One of two upright walls of a surgical robot's tower, welded to a steel deck; 25 a year. Positions are forward/up in mm from the deck's rear edge and top.

- Height 920. The front meets a welded bezel that leans back 2° from 413 at the deck. A cap rolled to 62 outside radius closes the top rear corner.
- Two lift shelves, M6: 160 and 330 forward, at heights 160 and 870. The arm's 150 N m puts 211 N on each.
- Cross bars, M6: 10/90, 10/770, 10/810, 120/910.
- Push handle, M8: 52/740, 295/835.
- Covers, M5: 120/120, 120/540, 120/835, 280/740. Two 7 mm studs with 9.5 heads hook in at 300/120 and 300/540.
- Drip shield, M4: 70/619, 315/619.
- Electrical units, M4 (centre, pattern): 115/280, 114×146; 280/335, 99×231; 115/435, 29×86; 80/280, 84×166.
- Earth studs, M5: 35/110, 90/80, 90/800.
- 42 mm grommets: 55/520, 70/160.
- Hand access: 220/65, 210/540, 200/770.

The wall has to join a welded frame and also serve as the mounting board for the electrics. I make it a flat 4 mm plate of S235, laser cut, then drilled and tapped. Flat steel welds straight to the deck and bezel, and every hole is square to one face.

At 4 mm the plate holds more than five turns of an M4 thread. The units therefore screw on from one side, with no nuts to hold behind. The shelves, bars, handle and covers get clearance holes, because their threads are in the other piece.

Each cover stud has a keyhole: a 10.5 mm entry that passes the 9.5 head, and a 7.6 mm slot running 10 mm forward. The cover goes in and slides forward, so only its rear needs screws.

Three windows with 20 mm corners, 125 to 170 mm long, open the wall at the places that hands must reach. The laser leaves edges that can cut a hand or a wrist, so each window has a 0.3 mm chamfer all round, on both faces. The top rear corner has a 60 mm radius, which the 2 mm cap follows.

CAD program (CadQuery, mm):

```python
"""Right side plate, drawn in the cart's axes: x is forward, y is the height above the floor.

The deck's rear edge lies at x = -680 and its top at y = 210. The wall's inner face is at z = 0.
"""

import math
import cadquery as cq

PORT_D = 42
EDGE_BREAK = 0.3  # on the windows' cut edges, which a hand can meet
DECK_Z, DECK_T = 190, 20
DECK_TOP = DECK_Z + DECK_T
BASE_REAR = -680
TOWER_T = 4
TOWER_TOP = 1130
TOWER_R = 60
RAKE = 2
BEZEL_FOOT = (-262, 135)
BEZEL_T = 2
PANEL_PILLARS = [(-560, 1045), (-400, 950)]
POD_SCREWS, POD_STUDS = ([(x, z) for z in (330, 750)] for x in (-560, -380))  # the front studs hook into keyholes
STUD_D = 7
KEYHOLE_D = 10.5
KEYHOLE = 10
HANDLE_ENDS = [(-385, 1045), (-628, 950)]
BAR = 20
CROSS_BARS = [(BASE_REAR + BAR / 2, z) for z in (300, 980, 1020)] + [(-560, TOWER_TOP - BAR / 2)]
UNITS = {  # x, z, wide, high; outside the tower's side plates, but the battery inside, behind the rear panel
    "Isolation transformer": (-565, 490, 130, 130),
    "Power supply": (-400, 545, 115, 215),
    "Contactor": (-565, 645, 45, 70),
    "Battery": (-600, 490, 100, 150),
}
EAR = 8  # a unit's screws stand this far outside its case
SHIELD_X = (-635, -340)
SHIELD_Z = (815, 837)
SHIELD_SCREWS = [(x, SHIELD_Z[1] - 8) for x in (SHIELD_X[0] + 25, SHIELD_X[1] - 25)]
UPPER_PORT, LOWER_PORT = (-625, 730), (-610, 370)
WINDOWS = [(-545, -375, 235, 315), (-540, -400, 700, 795), (-545, -420, 935, 1030)]  # at the lift's motor, its cables and its clamp
EARTH_STUDS = {"inlet": (-645, 320), "panel": (-590, 290), "cap": (-590, 1010)}  # on the right side plate
POST_X = -395
SHELF_T = 20
SHELF_SCREWS = (-125, 45)
DRIVE_Z = 360
GUIDE_Z = 1070
CLEAR = {2: 2.4, 2.5: 2.9, 3: 3.4, 4: 4.5, 5: 5.5, 6: 6.6, 8: 9, 10: 11}


def cos(a):
    return math.cos(math.radians(a))


def tan(a):
    return math.tan(math.radians(a))


def grid(wide, high, centre=(0, 0)):
    return [(centre[0] + a * wide / 2, centre[1] + b * high / 2) for a in (-1, 1) for b in (-1, 1)]


def bezel_x(z):
    """The back of the raked bezel at a height."""
    return BEZEL_FOOT[0] - BEZEL_T / cos(RAKE) - (z - BEZEL_FOOT[1]) * tan(RAKE)


SHELF_HOLES = [(POST_X + x, z + SHELF_T / 2) for z in (DRIVE_Z, GUIDE_Z) for x in SHELF_SCREWS]

shape = [(BASE_REAR, DECK_TOP), (bezel_x(DECK_TOP), DECK_TOP), (bezel_x(TOWER_TOP), TOWER_TOP), (BASE_REAR, TOWER_TOP)]
part = cq.Workplane("XY").polyline(shape).close().extrude(TOWER_T).edges("|Z and <X and >Y").fillet(TOWER_R)

for x0, x1, z0, z1 in WINDOWS:
    window = (
        cq.Workplane("XY", origin=((x0 + x1) / 2, (z0 + z1) / 2, 0))
        .rect(x1 - x0, z1 - z0)
        .extrude(TOWER_T)
        .edges("|Z")
        .fillet(20)
    )
    part = part.cut(window)
part = (
    part.edges("not |Z")
    .filter(lambda e: any(x0 - 1 < e.Center().x < x1 + 1 and z0 - 1 < e.Center().y < z1 + 1 for x0, x1, z0, z1 in WINDOWS))
    .chamfer(EDGE_BREAK)  # on both faces
)

part = part.faces(">Z").workplane(origin=(0, 0, 0))
for points, d in (
    (SHELF_HOLES + CROSS_BARS, CLEAR[6]),
    (POD_SCREWS + PANEL_PILLARS, CLEAR[5]),
    (HANDLE_ENDS, CLEAR[8]),
    ([UPPER_PORT, LOWER_PORT], PORT_D),
    (SHIELD_SCREWS, 4),
):
    part = part.pushPoints(points).hole(d)

half = STUD_D / 2 + 0.3
part = (
    part.pushPoints([(x + (half - KEYHOLE) / 2, z) for x, z in POD_STUDS])
    .slot2D(KEYHOLE + half, 2 * half)
    .cutBlind(-TOWER_T)
    .pushPoints([(x - KEYHOLE, z) for x, z in POD_STUDS])
    .hole(KEYHOLE_D)
)

for x, z, wide, high in UNITS.values():
    part = part.pushPoints(grid(wide - 2 * EAR, high + 2 * EAR, (x, z))).hole(4)
part = part.pushPoints(list(EARTH_STUDS.values())).hole(CLEAR[5])

result = part
```
